- The tail shaft of an unmanned helicopter runs between two cheek plates that are fixed only at their front. This part ties their free rear ends together and keeps them parallel.
- Datum: the axis of the tail shaft.
- The plates are 7 mm thick, and their inner faces are 44 mm apart. Each has a 4.5 mm hole, 20 mm behind the datum.
- A belt pulley with flanges of 13.1 mm radius turns on the datum, between the plates. Nothing may touch it.
- The shaft turns at 6,960 rpm, so whatever holds the part must not work loose.
- Outdoors: rain, mud, spray chemicals.
- 150 a year.

A round post between the plates does the job. It is 44 mm long, as the gap asks, and its faced ends set the plates parallel.

With its axis 20 mm from the shaft and the pulley's flange at 13.1 mm, a post of 10 mm diameter leaves 1.9 mm of air. A 12 mm post would leave 0.9, which is little beside a spinning pulley.

Drawn 6061 bar already has the right diameter, so the lathe only faces, chamfers, drills and taps it. Each end has an M4 thread 13 mm deep. A 16 mm screw through the 7 mm plate reaches 9 mm in, more than twice its diameter, and leaves room for threadlocker. The threads are blind, with about 15 mm of solid metal between the core holes.

CAD program (CadQuery, mm):

```python
"""Tail post. The origin is the middle of one end and z runs along the post, whose axis lies 20 mm behind the tail shaft's."""

import cadquery as cq

PITCH = {3: 0.5, 4: 0.7, 5: 0.8, 6: 1.0}  # ISO coarse threads
LEAD_IN = 0.4
SPACER_D = 10
CASE_W = 44


def tapped(body, end, d, depth):
    """A blind thread and the core hole beyond it."""
    return (
        body.faces(end).workplane().hole(d, depth)
        .faces(end).workplane().hole(d - PITCH[d], depth + 2 * PITCH[d])
    )


def pillar(length):
    """A round spacer with a thread in each end."""
    post = cq.Workplane("XY").circle(SPACER_D / 2).extrude(length).edges("%CIRCLE").chamfer(LEAD_IN)
    post = tapped(post, "<Z", 4, 13)
    return tapped(post, ">Z", 4, 13)


result = pillar(CASE_W)
```
